We need the plate that closes a servo motor's housing at the rear, holds the rear bearing, and carries a brake in front and an encoder behind. Positions run rearward from the mounting face; angles from the right, seen from behind.

- Housing: 94 bore, seat at 168, four M4 threads on an 85.6 circle at 45, 135, 225 and 315°.
- Bearing: 40 outside, 171 to 183; behind it a 39/33 wave spring, 3 high, 90 N.
- Brake: 76 across, face at 168, 39.93 spigot 2 long; M4 x 20 screws from behind, on a 68 circle at 90, 210 and 330°.
- Encoder: seat at 193, 65 pilot 2 long; M3 on a 73 circle at 30, 150 and 270°. Two sockets: same circle and height, 0 and 175°.
- Earth: M4 at radius 37, 60°, height 193.
- Seven leads, already fixed in front, pass 42 above the shaft, 22 wide.

Loads: 264 N radial, 13.3 N m. About 110 °C. Yearly: 5,000.

Many seats at different heights on one plate call for a casting. At 5,000 a year A380 is die-cast, with only the seats turned and the holes drilled and tapped.

The plate is 5 thick. Its rim, 93.93 across, centres it in the housing. The rim and the 40 bearing seat are turned in one chucking, so they run true to each other. The same seat takes the brake's spigot, and a ledge at 186 backs the spring.

Bosses rise to 180 for the brake's screws, which leaves 8 of each screw in the brake. Others rise to 193 for encoder, sockets and earth. A round wall centres the encoder, and three windows in it let a driver reach the brake's screws. Six ribs, 3 thick, tie the bearing hub to that wall.

The leads are fixed before the shield goes in, so they get a notch 26 wide that is open at the rim. They lie in it as the shield slides home.

The model, in CadQuery:

```python
"""Rear shield."""

from math import cos, radians, sin, tan
import cadquery as cq

PITCH = {2.5: 0.45, 3: 0.5, 4: 0.7, 5: 0.8, 6: 1}
TAP_DRILL = {d: d - pitch for d, pitch in PITCH.items()}
CLEARANCE = {2.5: 2.9, 3: 3.4, 4: 4.5}
DRILL_POINT, DRILL_OVERRUN = 140, 3  # degrees; pitches past a blind thread
LEAD_IN = 0.5
DRAFT, CORE_DRAFT = 1, 3
SPIGOT_PLAY = 0.07
RIB_W = 3
SHIELD_D = 94
SHIELD_CIRCLE = 85.6
REAR_BEARING = (17, 40, 12)
REAR_BEARING_Z = 171
REAR_BEARING_END = REAR_BEARING_Z + REAR_BEARING[2]
WAVE_H = 3
SHIELD_Z, SHIELD_T, SHIELD_HUB_D, SHIELD_HOLE, SHIELD_WALL = 168, 5, 48, 27, 3
SHIELD_BACK, WAVE_SEAT = SHIELD_Z + SHIELD_T, REAR_BEARING_END + WAVE_H
NOTCH_W, NOTCH_Y, BOSS_D, BRAKE_BOSS_Z = 26, 39.6, 9, 180
EARTH_R, EARTH_ANGLE, EARTH_THREAD = 37, 60, 8.5
BRAKE_CIRCLE = 68
BRAKE_ANGLES = (90, 210, 330)
ENCODER_Z = 193
ENCODER_D = 65
ENCODER_SPIGOT = 2
ENCODER_CIRCLE, ENCODER_ANGLES, ENCODER_THREAD = 73, (30, 150, 270), 6.5
ENCODER_POCKET_Z = ENCODER_Z - ENCODER_SPIGOT - 1
PHASE_SOCKET, BRAKE_SOCKET = (3, 5, 197, 175), (2, 3.5, -16, 0)


def polar(radius, angle):
    return radius * cos(radians(angle)), radius * sin(radians(angle))


def lean(height, angle):
    return height * tan(radians(angle))


SHIELD_SCREWS = [polar(SHIELD_CIRCLE / 2, 45 + 90 * k) for k in range(4)]
BRAKE_SCREWS = [polar(BRAKE_CIRCLE / 2, angle) for angle in BRAKE_ANGLES]
ENCODER_SCREWS = [polar(ENCODER_CIRCLE / 2, angle) for angle in ENCODER_ANGLES]
SOCKET_SCREWS = [polar(ENCODER_CIRCLE / 2, angle) for *_, angle in (PHASE_SOCKET, BRAKE_SOCKET)]
EARTH_SCREW = polar(EARTH_R, EARTH_ANGLE)


def turned(*points):
    """Points (radius, z), revolved about Z."""
    return cq.Workplane("XZ").polyline(points).close().revolve(360, (0, 0), (0, 1))


def drill_depth(d, thread):
    return thread + DRILL_OVERRUN * PITCH[d]


def tapped_hole(d, thread):
    """A blind tapped hole, from z = 0 downward."""
    core, deep = TAP_DRILL[d] / 2, drill_depth(d, thread)
    return turned((0, 0), (d / 2, 0), (d / 2, -thread), (core, -thread), (core, -deep),
                  (0, -deep - lean(core, 90 - DRILL_POINT / 2)))


def radial_ribs(inside, outside, z, height, angles):
    middle = (inside + outside) / 2
    return (
        cq.Workplane("XY", origin=(0, 0, z))
        .pushPoints([cq.Location((*polar(middle, angle), 0), (0, 0, angle)) for angle in angles])
        .rect(outside - inside, RIB_W)
        .extrude(height, taper=CORE_DRAFT)
    )


SHIELD_REAR = [  # the cast rear side, from the bearing hub over the plate to the encoder's wall
    (SHIELD_HUB_D / 2 - 1, WAVE_SEAT + SHIELD_WALL), (SHIELD_HUB_D / 2 - 0.2, SHIELD_BACK + 1), (SHIELD_HUB_D / 2 + 0.8, SHIELD_BACK),
    (ENCODER_D / 2 - 2.5, SHIELD_BACK), (ENCODER_D / 2 - 1.5, SHIELD_BACK + 1), (ENCODER_D / 2 - 0.6, ENCODER_POCKET_Z)]
SHIELD_RIM = [(ENCODER_D / 2 + 2.5, ENCODER_Z), (ENCODER_D / 2 + 3.2, SHIELD_BACK + 1), (ENCODER_D / 2 + 4.2, SHIELD_BACK)]


def shield_bosses():
    """Bosses for the brake, encoder, socket and earth screws, and ribs from the hub to the wall."""
    bosses = radial_ribs(SHIELD_HUB_D / 2 - 2, ENCODER_D / 2 + 1, SHIELD_BACK, BRAKE_BOSS_Z - SHIELD_BACK - 1, BRAKE_ANGLES + ENCODER_ANGLES)
    for places, top in ((BRAKE_SCREWS, BRAKE_BOSS_Z), ([*ENCODER_SCREWS, *SOCKET_SCREWS, EARTH_SCREW], ENCODER_Z)):
        height = top - SHIELD_BACK
        for x, y in places:
            bosses = bosses.union(cq.Workplane(obj=cq.Solid.makeCone(
                BOSS_D / 2, BOSS_D / 2 - lean(height, 1.5 * DRAFT), height, cq.Vector(x, y, SHIELD_BACK))))
    return bosses


def screw_windows():
    """Three gaps in the encoder's wall, through which a driver reaches the brake's screws."""
    deep = ENCODER_Z + 1 - BRAKE_BOSS_Z
    return [
        cq.Workplane(obj=cq.Solid.makeCone(
            BOSS_D / 2, BOSS_D / 2 + lean(deep, CORE_DRAFT), deep, cq.Vector(x, y, BRAKE_BOSS_Z)))
        for x, y in BRAKE_SCREWS
    ]


def lead_notch():
    return (
        cq.Workplane("XY", origin=(0, NOTCH_Y + NOTCH_W / 2, SHIELD_Z - 1))
        .placeSketch(cq.Sketch().rect(NOTCH_W, NOTCH_W).vertices().fillet(2).reset())
        .extrude(SHIELD_T + 1, taper=-CORE_DRAFT)
    )


hole, seat, pocket, pilot, c = SHIELD_HOLE / 2, REAR_BEARING[1] / 2, ENCODER_D / 2, (SHIELD_D - SPIGOT_PLAY) / 2, LEAD_IN
shield = turned((seat + c, SHIELD_Z), (seat, SHIELD_Z + c), (seat, WAVE_SEAT), (hole, WAVE_SEAT),
                (hole, WAVE_SEAT + SHIELD_WALL), *SHIELD_REAR, (pocket, ENCODER_Z), *SHIELD_RIM,
                (pilot, SHIELD_BACK), (pilot, SHIELD_Z + c), (pilot - c, SHIELD_Z))
shield = shield.union(shield_bosses())
for window in screw_windows():
    shield = shield.cut(window)
shield = shield.cut(lead_notch())
shield = shield.cut(turned((0, ENCODER_POCKET_Z), (pocket, ENCODER_POCKET_Z), (pocket, ENCODER_Z - 0.3), (pocket + 0.3, ENCODER_Z),
                           (0, ENCODER_Z)))
for x, y in ENCODER_SCREWS + SOCKET_SCREWS:
    shield = shield.cut(tapped_hole(3, ENCODER_THREAD).translate((x, y, ENCODER_Z)))
shield = shield.cut(tapped_hole(4, EARTH_THREAD).translate((*EARTH_SCREW, ENCODER_Z)))
shield = (
    shield.copyWorkplane(cq.Workplane("XY", origin=(0, 0, ENCODER_Z)))
    .pushPoints(SHIELD_SCREWS + BRAKE_SCREWS)
    .hole(CLEARANCE[4])
)

result = shield
```
